- Keeps chips and knocks off a servo motor on a robot's elbow.
- Datum: the motor's axis, on the flat lid it stands on. The lid reaches from x = -100 to 54 mm, and 67 mm to each side.
- Motor: 80 mm square, 124 mm tall. On the -x side its socket block reaches 62 mm from the axis, 82 to 104 mm up, and its plugs point down at the lid.
- Two cables arrive at the lid from the -x side.
- The lid has M5 threads at (-88, ±56) and (42, ±56). Flanged steel sleeves, 6.6 mm across and 3.5 mm long under the flange, come with the screws.
- No load but its own weight and the robot's jerks; 0 to 45 °C, oil mist.
- 3,000 a year.

At 3,000 a year a mould pays, and ABS is tough enough for knocks. The cover is a faceted hood with 3 mm walls, 150 x 132 mm at the lid and 134 mm high. That leaves 7 mm over the motor.

Every side leans in by almost 3° or more, so the hood leaves a plain two-part mould without slides. The -x side leans most, yet still clears the socket block.

A notch 48 mm wide and 56 mm high, open at the rim, lets the cables in; the cover can therefore be lifted off without unplugging anything. Four ears, 3.5 mm thick, reach the lid's threads. Their 7.4 mm holes take the sleeves, so the screws clamp the steel sleeves and the plastic can't creep under their preload.

The part in build123d (millimetres):

```python
"""J4 motor cover. The lid's face is z = 0, and the motor's axis stands at x = 18: take 18 from an x here to get the brief's."""

import math
from functools import cache
from build123d import *

DRAFT = 1.5
COVER_WALL = 3.5
COVER_HOLE = 7.4
J4_COVER = [(0, -5, 75, 66, 32), (118, 4, 60, 52, 24), (134, 4, 46, 39, 18)]  # level, middle, half length, half width, corner
J4_COVER_EARS = [(x, y) for x in (-70, 60) for y in (-56, 56)]
ON_FLOOR = (Align.CENTER, Align.CENTER, Align.MIN)


def polar(r, angle):
    return r * math.cos(math.radians(angle)), r * math.sin(math.radians(angle))


def outline(circles):
    """The face inside a band laid anticlockwise round circles (u, v, r)."""
    pairs = list(zip(circles, [*circles[1:], circles[0]]))
    normals = [math.degrees(math.atan2(b[1] - a[1], b[0] - a[0]) - math.acos((a[2] - b[2]) / math.dist(a[:2], b[:2]))) for a, b in pairs]
    edges = []
    for k, (a, b) in enumerate(pairs):
        sweep_angle = (normals[k] - normals[k - 1]) % 360
        arc = [Vector(a[:2]) + Vector(polar(a[2], normals[k - 1] + sweep_angle * t)) for t in (0, 0.5, 1)]
        edges += [Edge.make_three_point_arc(*arc), Edge.make_line(arc[2], Vector(b[:2]) + Vector(polar(b[2], normals[k])))]
    return Face(Wire(edges))


def lofted(rows, plane=Plane.XY, ruled=False):
    with BuildPart() as body:
        loft([plane.offset(row[0]) * outline(row[1:]) for row in rows], ruled=ruled)
    return body.part


def drafted(circles, start, end, plane=Plane.XY, draft=DRAFT):
    """An outline that narrows by its draft from one level to the other."""
    less = abs(end - start) * math.tan(math.radians(draft))
    return lofted([(start, *circles), (end, *((u, v, r - less) for u, v, r in circles))], plane, ruled=True)


def shell_of(skin, room):
    with BuildPart() as shell:
        add(skin)
        add(room, mode=Mode.SUBTRACT)
    return shell.part


def cable_notch(wide, high, reach):
    """An opening from the rim of a cover, on its -x side."""
    with BuildPart() as notch:
        with BuildSketch(Plane.YZ.offset(-reach)) as section:
            Trapezoid(wide, high, 85, align=(Align.CENTER, Align.MIN))
            fillet(section.vertices().group_by(Axis.Y)[-1], 8)
        extrude(amount=-70)
    return notch.part


def faceted(wall):
    rows = []
    for k, (level, middle, u, v, corner) in enumerate(J4_COVER):
        u, v = u - 6, v - 6
        points = [(u, v - corner), (u - corner, v), (corner - u, v), (-u, v - corner), (-u, corner - v), (corner - u, -v), (u - corner, -v), (u, corner - v)]
        rows.append((level - wall * (0.3, 0.45, 1)[k], *((middle + a, b, 6 - wall * (1, 0.95, 0.45)[k]) for a, b in points)))
    return lofted(rows, ruled=True)


@cache
def j4_motor_cover_forms():
    ears = [drafted([(u, v, 8), (0.75 * u, 0.7 * v, 12)], 0, COVER_WALL) for u, v in J4_COVER_EARS]
    with BuildPart() as skin:
        add([faceted(0), *ears])
        with Locations(*J4_COVER_EARS):
            Cylinder(COVER_HOLE / 2, COVER_WALL, align=ON_FLOOR, mode=Mode.SUBTRACT)
    return skin.part, faceted(3) + cable_notch(48, 56, 50)


result = shell_of(*j4_motor_cover_forms())
```
